A loader's bucket hangs on two boom arms, and each arm's 90 mm pin is held on its inner side by this piece. Put the datum on the pin axis, x toward the machine and z up, with the bucket's floor level. The bucket's flat 12 mm back lies at x −324, from z −380 to 670. A welded box beam runs crosswise along it, with its outer face at x −200, from z −20 to 640, and has to be tied in on both sides. The pin sits in a boss with a 148 mm spigot and a 160 mm shoulder. Breaking out ore puts 240 kN on this piece, mostly toward the bucket. Rock and wet are constant. The yearly number is 300.

The thin back can't take 240 kN at one point, so the lug spreads it: 985 mm of its edge lies against the back, from z −330 to 655.

It is one S355 plate, 30 mm thick, plasma-cut. Round the pin it has a 130 mm radius. The hole is 151 mm, 1.5 mm wider than the boss's spigot all round, so that the boss can be set true before welding. That leaves a rim of 54 mm, and even if the pin pulled outward the rim would see only 240 kN / (2 × 54.5 × 30) = 73 MPa.

The upper part stands at least 15 mm beyond the box beam, behind and on top. This gives the beam's channels a ledge for fillet welds on both faces of the lug, so the beam's load passes through it to the pin.

The model, in CadQuery:

```python
"""Bucket lug, drawn flat about its middle plane: the pin's axis is Z, x points toward the machine, and y is the brief's z, up."""

import math
import cadquery as cq

BOSS_D = 160
SHOULDER = 6
WELD_GAP = 1.5
SHELL_T = 12
POCKET_X = -330
POCKET_BACK = POCKET_X + SHELL_T / 2
TORQUE_X = -200
TORQUE_Z = (-20, 640)
TOWER_T = 30
EYE_R = 130


def tangent_point(corner, radius, side):
    """Where the line from corner touches the circle round the origin; side is 1 for counter-clockwise of the corner, -1 for clockwise."""
    angle = math.atan2(corner[1], corner[0]) + side * math.acos(radius / math.hypot(*corner))
    return radius * math.cos(angle), radius * math.sin(angle)


def boss_hole(outside):
    """The radius of the cut hole for a boss whose shoulder has that outside diameter."""
    return outside / 2 - SHOULDER + WELD_GAP


foot = (POCKET_BACK, -330)
head = (TORQUE_X + 15, TORQUE_Z[1] + 15)

result = (
    cq.Workplane("XY")
    .moveTo(*foot)
    .lineTo(*tangent_point(foot, EYE_R, 1))
    .threePointArc((EYE_R, 0), tangent_point(head, EYE_R, -1))
    .lineTo(*head)
    .lineTo(POCKET_BACK, head[1])
    .close()
    .extrude(TOWER_T / 2, both=True)
    .edges(cq.selectors.NearestToPointSelector((*head, 0)))
    .fillet(20)
    .faces(">Z")
    .workplane(origin=(0, 0, 0))
    .hole(2 * boss_hole(BOSS_D))
)
```
